Please close the hand hole in a robot's upper arm, behind which two cable harnesses plug together. The hole is 68 × 204 mm with 10 mm corners, in a milled iron face with a flat frame 14.6 mm wide round it. From the hole's centre, x across and z along the arm, the frame has M5 threads at (±41, 0), (±41, ±45), (±41, ±90) and (0, ±109). Nothing loads the piece except knocks and the pull of its screws. It is bedded in liquid sealant and must keep out dust and splashing water to IP54. It comes off only when a harness is changed. 400 are needed each year.

The frame is flat, so a flat plate is enough: S235, cut by laser, with no tool to pay for at 400 a year.

It overlaps the hole by 14 mm all round, which makes it 96 × 232 mm, and its 24 mm corners run parallel to those of the hole. That keeps it 0.6 mm inside the frame's edge. The twelve 5.5 mm holes sit in the middle of the overlap, with 4.2 mm of metal on either side for the sealant.

The screws are about 45 mm apart everywhere, also round the corners. With so short a span, 3 mm sheet can press the sealant evenly without a stiffening flange.

CAD program (build123d, mm):

```python
"""Arm cover, drawn flat. The origin is the hole's centre on the frame's face; x runs across the arm, y along it (the brief's z) and z outward."""

import math
from collections import namedtuple
from build123d import *

Bolts = namedtuple("Bolts", "size length grip points")
Pocket = namedtuple("Pocket", "face outline top floor")
Tapped = namedtuple("Tapped", "face points size top depth through pitch", defaults=[False, None])


def polar(r, angle, about=(0, 0)):
    return about[0] + r * math.cos(math.radians(angle)), about[1] + r * math.sin(math.radians(angle))


def circle(d, count, start=0, about=(0, 0)):
    return tuple(polar(d / 2, start + 360 * k / count, about) for k in range(count))


def grid(du, dv, about=(0, 0)):
    return tuple((about[0] + a * du / 2, about[1] + b * dv / 2) for a, b in ((1, 1), (-1, 1), (-1, -1), (1, -1)))


def oblong(u0, u1, v0, v1, r):
    return ((u1 - r, v1 - r, r), (u0 + r, v1 - r, r), (u0 + r, v0 + r, r), (u1 - r, v0 + r, r))


PITCH = {3: 0.5, 4: 0.7, 5: 0.8, 6: 1, 8: 1.25, 10: 1.5, 12: 1.75, 16: 2, 20: 2.5}
CLEAR = {3: 3.4, 4: 4.5, 5: 5.5, 6: 6.6, 8: 9, 10: 11, 12: 13.5}
PLATE_T = 3
HAND_HOLE = oblong(-34, 34, -102, 102, 10)
HAND_FRAME = 14
ARM_COVER_BOLTS = Bolts(5, 12, PLATE_T, (*grid(82, 90), *grid(82, 180), *circle(82, 2), *circle(218, 2, 90)))
GROUND = Location()


def sense(face):
    return 1 if face[0] == "+" else -1


def point(face, level, u=0, v=0):
    return Vector({"x": (level, u, v), "y": (u, level, v), "z": (u, v, level)}[face[1]])


def at(face, level, u=0, v=0):
    """A place whose z looks the way that the face does."""
    return Plane(point(face, level, u, v), point(face, 0, 1, 0), point(face, sense(face))).location


def tangents(outline, grow=0):
    """Start, middle and end of each arc of an outline."""
    rings = [(u, v, r + grow) for u, v, r in outline]
    ways = [math.degrees(math.atan2(b[1] - a[1], b[0] - a[0]) - math.acos((a[2] - b[2]) / math.dist(a[:2], b[:2]))) for a, b in zip(rings, rings[1:] + rings[:1])]
    arcs = []
    for (u, v, r), come, go in zip(rings, ways[-1:] + ways, ways):
        turn = (go - come) % 360 if r > 0 else -((come - go) % 360)
        arcs.append([polar(r, come + turn * t, (u, v)) for t in (0, 0.5, 1)])
    return arcs


def contour(face, level, outline, grow=0):
    arcs = [[point(face, level, *p) for p in arc] for arc in tangents(outline, grow)]
    return Wire([edge for arc, onward in zip(arcs, arcs[1:] + arcs[:1]) for edge in (Edge.make_three_point_arc(*arc), Edge.make_line(arc[2], onward[0]))])


def prism(face, outline, start, end, grow=0):
    return Solid.extrude(Face(contour(face, start, outline, grow)), point(face, end - start))


def half_section(*corners):
    """The sketch of a round piece about z: corners (r, z), or (r, z, radius) where they are rounded."""
    with BuildSketch(Plane.XZ) as sketch:
        Polygon(*[c[:2] for c in corners], align=None)
        for r, z, radius in (c for c in corners if len(c) == 3):
            fillet(sketch.vertices().sort_by_distance((r, z, 0))[0], radius)
    return sketch.sketch


def turned(place, *corners):
    return Solid.revolve(half_section(*corners).face(), 360, Axis.Z).moved(place)


def drill_depth(cut):
    return cut.depth + (0 if cut.through else math.ceil(2 * PITCH[cut.size]))


def machine(*cuts, frame=GROUND):
    """Takes bores, pockets and tapped holes out of the part being built."""
    tools = []
    for cut in cuts:
        if isinstance(cut, Pocket):
            tools.append(prism(cut.face, cut.outline, cut.top, cut.floor))
            continue
        if isinstance(cut, Tapped):
            r, deep = cut.size / 2, drill_depth(cut)
            core = r - (cut.pitch or PITCH[cut.size]) / 2
            wall = [(r, 0), (r, -cut.depth)] + ([] if cut.through else [(core, -cut.depth), (core, -deep)])
        else:
            r, deep = cut.d / 2, abs(cut.top - cut.floor)
            wall = ([(r + cut.lead, 0), (r, -(cut.lead_l or cut.lead))] if cut.lead else [(r, 0)]) + [(r, -deep)]
        tool = turned(GROUND, (0, 0), *wall, (0, -deep))
        tools += [tool.moved(at(cut.face, cut.top, *p)) for p in cut.points]
    add([tool.moved(frame) for tool in tools], mode=Mode.SUBTRACT, clean=False)


Sheet = namedtuple("Sheet", "outline t windows holes drilled", defaults=[(), (), ()])
ARM_COVER = Sheet([(u, v, r + HAND_FRAME) for u, v, r in HAND_HOLE], PLATE_T, (), [(ARM_COVER_BOLTS.points, CLEAR[5])])
sheet = ARM_COVER

with BuildPart() as piece:
    with BuildSketch():
        if isinstance(sheet.outline, int):
            Circle(sheet.outline / 2)
        else:
            add(Face(contour("+z", 0, sheet.outline)))
        for window in sheet.windows:
            add(Face(contour("+z", 0, window)), mode=Mode.SUBTRACT)
        for points, d in sheet.holes:
            with Locations(*points):
                Circle(d / 2, mode=Mode.SUBTRACT)
    extrude(amount=sheet.t)
    if sheet.drilled:
        machine(*sheet.drilled)

result = piece.part
```
